Job: hold the inner end of a drone's tubular arm between two frame plates, and let go of it in the field with hand keys. Radii are from the craft's centre along the arm; heights are from the tube's axis.

- Tube: 24.96 mm outside, inner end at radius 126, with an upright 4.2 mm cross hole at radius 138.
- Lower plate: 3 mm thick, top face at −17.5, edge at radius 151.5. It has 3.4 mm holes at radii 126.5 and 142 and 4.05 mm holes at 134, all 11 mm either side, and an open 8 mm slot whose round ends are centred at 130 and 138.
- Upper plate: underside at +21.5, with a 6.2 mm hole at radius 130.
- A 16 mm cable plug must pass through lengthwise.
- Load: 98 N upwards at radius 405, and 3 N m about the upright.
- A payload or leg must bolt on from below at radius 130, 59 N each.
- 1,600 a year.

The moment decides this part: 98 N x 271 mm is 26.6 N m at radius 134. I mill the clamp from 6061-T6, since it needs a true bore, flat faces and good threads in one piece, and anodise it.

The tube sits 41 mm deep in a 25 mm bore, against a small shoulder. Behind that a 23 mm passage lets the plug through. The last 15 mm stands outside the plates as a slit sleeve with a 2.5 mm wall. Two M3 pinch screws in a lug below close it, where a key reaches them from the side. An M4 cross bolt keeps the tube from turning.

Between the plates the section is a flat 30 mm foot, the ring, and a 12 mm rib up to the M6 thread. The foot has four M3 threads and two reamed holes, 0.02 mm under size, for 4 mm dowels. The plates' inner faces lie 39 mm apart, so the moment becomes 26.6 / 0.039 = 682 N outwards on the lower plate and as much inwards on the upper. The dowels carry the lower force and the 3 N m, with at most 0.05 mm of slip. The upper force goes through the grip of the M6 screw, which must be 4.6 kN at a friction of 0.15. An M5 thread in the foot takes the payload.

The part in CadQuery (millimetres):

```python
"""Root clamp. The origin is the middle of the sleeve's mouth, on the tube's axis at radius 167, and the arm leaves along +x. Two dowels in the foot take its horizontal forces into the lower plate."""

from math import radians, tan
import cadquery as cq

FRAME_H, PLATE_T = 45, 3
UNDERSIDE_Z = 6
FLOOR_Z = UNDERSIDE_Z + PLATE_T
ROOF_Z = UNDERSIDE_Z + FRAME_H - PLATE_T
TUBE_Z = FLOOR_Z + 17.5
CLEAR = {2: 2.4, 3: 3.4, 4: 4.5, 5: 5.2}
PITCH = {2: 0.4, 3: 0.5, 4: 0.7, 5: 0.8, 6: 1}
LEAD_IN = 0.4
CORNER_SCREW_R = 130
TUBE_D = 25
SLEEVE_D = 30
ROOT_MOUTH_R = 167
ROOT_GRIP = 41
LEAD_BORE = 23
ROOT_BOLT = 29
BOLT_HOLE = 4.2
LUG_W, LUG_DEPTH, LUG_FILLET, PINCH_Z, PINCH_SEAT_D = 12, 21.5, 3.2, -17.8, 6
PINCH_FROM_MOUTH = (4, 11.2)
SLIT_W, SLIT_SAW_D, SLIT_SAW_Z, SLIT_RUN = 1.5, 32, -27.5, 12
CLAMP_L, CLAMP_SLEEVE_L = 44, 15
CLAMP_RIB_W, CLAMP_FILLET = 12, 6.5
FOOT_FROM_MOUTH, FOOT_Y, FOOT_THREAD = (25, 40.5), 11, 6
DOWEL_FROM_MOUTH, DOWEL_D, DOWEL_L, DOWEL_DRILL, DOWEL_PRESS = 33, 4, 8, 3.8, 0.02  # ISO 2338 m6, in an undersize reamed hole

CLAMP_FEET = [(-x, side * FOOT_Y) for x in FOOT_FROM_MOUTH for side in (-1, 1)]
CLAMP_DOWELS = [(-DOWEL_FROM_MOUTH, side * FOOT_Y) for side in (-1, 1)]

foot, rib = FLOOR_Z - TUBE_Z, ROOF_Z - TUBE_Z


def round_piece(points):
    """A round piece on the z axis, from the (radius, height) points of half its section."""
    return cq.Workplane("XZ").polyline(points).close().revolve(360, (0, 0), (0, 1))


def tapped_hole(size, depth):
    """A blind thread going up from the origin: plain at the major diameter, then the tapping drill and its point."""
    core = (size - PITCH[size]) / 2
    end = depth + 2 * PITCH[size]
    return round_piece([(0, 0), (size / 2, 0), (size / 2, depth), (core, depth), (core, end), (0, end + core * tan(radians(20)))])


def sleeve():
    """The slit sleeve round a tube's end, with the pinch lug underneath."""
    corner_z = -((SLEEVE_D / 2) ** 2 - (LUG_W / 2) ** 2) ** 0.5
    inside_corners = cq.selectors.BoxSelector((-CLAMP_L, -LUG_W, corner_z - 1), (0, LUG_W, corner_z + 1))
    lug = cq.Workplane("YZ").center(0, -LUG_DEPTH / 2).rect(LUG_W, LUG_DEPTH).extrude(-CLAMP_SLEEVE_L)
    return (
        cq.Workplane("YZ")
        .circle(SLEEVE_D / 2)
        .extrude(-CLAMP_SLEEVE_L)
        .union(lug)
        .edges("|X")
        .edges(inside_corners)
        .fillet(LUG_FILLET)
    )


def clamp():
    """The root clamp between the plates: a flat foot, the ring, and a rib for the corner screw."""
    r, length = SLEEVE_D / 2, CLAMP_SLEEVE_L - CLAMP_L
    corner_z = (r**2 - (CLAMP_RIB_W / 2) ** 2) ** 0.5
    inside_corners = cq.selectors.BoxSelector((-CLAMP_L, -CLAMP_RIB_W, corner_z - 1), (0, CLAMP_RIB_W, corner_z + 1))
    plane = cq.Workplane("YZ", origin=(-CLAMP_SLEEVE_L, 0, 0))
    upright = plane.center(0, rib / 2).rect(CLAMP_RIB_W, rib).extrude(length)
    return (
        cq.Workplane("YZ", origin=(-CLAMP_SLEEVE_L, 0, 0))
        .moveTo(-r, foot)
        .lineTo(r, foot)
        .lineTo(r, 0)
        .threePointArc((0, r), (-r, 0))
        .close()
        .extrude(length)
        .union(upright)
        .edges("|X")
        .edges(inside_corners)
        .fillet(CLAMP_FILLET)
    )


def tube_socket(body, grip, through):
    """Cuts what a sleeve loses for the tube: bore, lead-in and lead passage, the slit, and the pinch holes."""
    r, back = TUBE_D / 2, SLIT_SAW_D / 2
    bore = (
        cq.Workplane("XY")
        .polyline([(0, 0), (0, r + LEAD_IN), (-LEAD_IN, r), (-grip, r), (-grip, LEAD_BORE / 2), (-through, LEAD_BORE / 2), (-through, 0)])
        .close()
        .revolve(360, (0, 0), (1, 0))
    )
    slit = (
        cq.Workplane("XZ")
        .center((back - SLIT_RUN) / 2, SLIT_SAW_Z)
        .slot2D(back + SLIT_RUN + SLIT_SAW_D, SLIT_SAW_D)
        .extrude(SLIT_W / 2, both=True)
    )
    body = body.cut(bore).cut(slit)
    for radius, start, length in ((3 / 2, 0, -SLEEVE_D / 2), (CLEAR[3] / 2, 0, LUG_W / 2), (PINCH_SEAT_D / 2, LUG_W / 2, SLEEVE_D / 2)):
        body = body.cut(
            cq.Workplane("XZ", origin=(0, start, 0))
            .pushPoints([(-x, PINCH_Z) for x in PINCH_FROM_MOUTH])
            .circle(radius)
            .extrude(-length)
        )
    return body


def upright_hole(x, diameter, height):
    """A round hole from the tube's axis to a height above or below it."""
    return cq.Workplane("XY", origin=(x, 0, 0)).circle(diameter / 2).extrude(height)


DOWEL_DEPTH, DOWEL_BORE = DOWEL_L - PLATE_T, DOWEL_D - DOWEL_PRESS
DOWEL_SEAT = [(0, 0), (DOWEL_BORE / 2 + LEAD_IN, 0), (DOWEL_BORE / 2, LEAD_IN), (DOWEL_BORE / 2, DOWEL_DEPTH), (DOWEL_DRILL / 2, DOWEL_DEPTH), (DOWEL_DRILL / 2, DOWEL_DEPTH + 1),
              (0, DOWEL_DEPTH + 1 + DOWEL_DRILL / 2 * tan(radians(20)))]

dowel_seat = round_piece(DOWEL_SEAT)
part = tube_socket(sleeve().union(clamp()), ROOT_GRIP, CLAMP_L)
part = part.cut(upright_hole(CORNER_SCREW_R - ROOT_MOUTH_R, 6, rib))
part = part.cut(upright_hole(CORNER_SCREW_R - ROOT_MOUTH_R, 5, foot))  # M5 for a payload cradle or a leg
for x, y in CLAMP_DOWELS:
    part = part.cut(dowel_seat.translate((x, y, foot)))
part = part.cut(upright_hole(-ROOT_BOLT, 4, rib))
part = part.cut(upright_hole(-ROOT_BOLT, BOLT_HOLE, foot))
for x, y in CLAMP_FEET:
    part = part.cut(tapped_hole(3, FOOT_THREAD).translate((x, y, foot)))

result = part
```
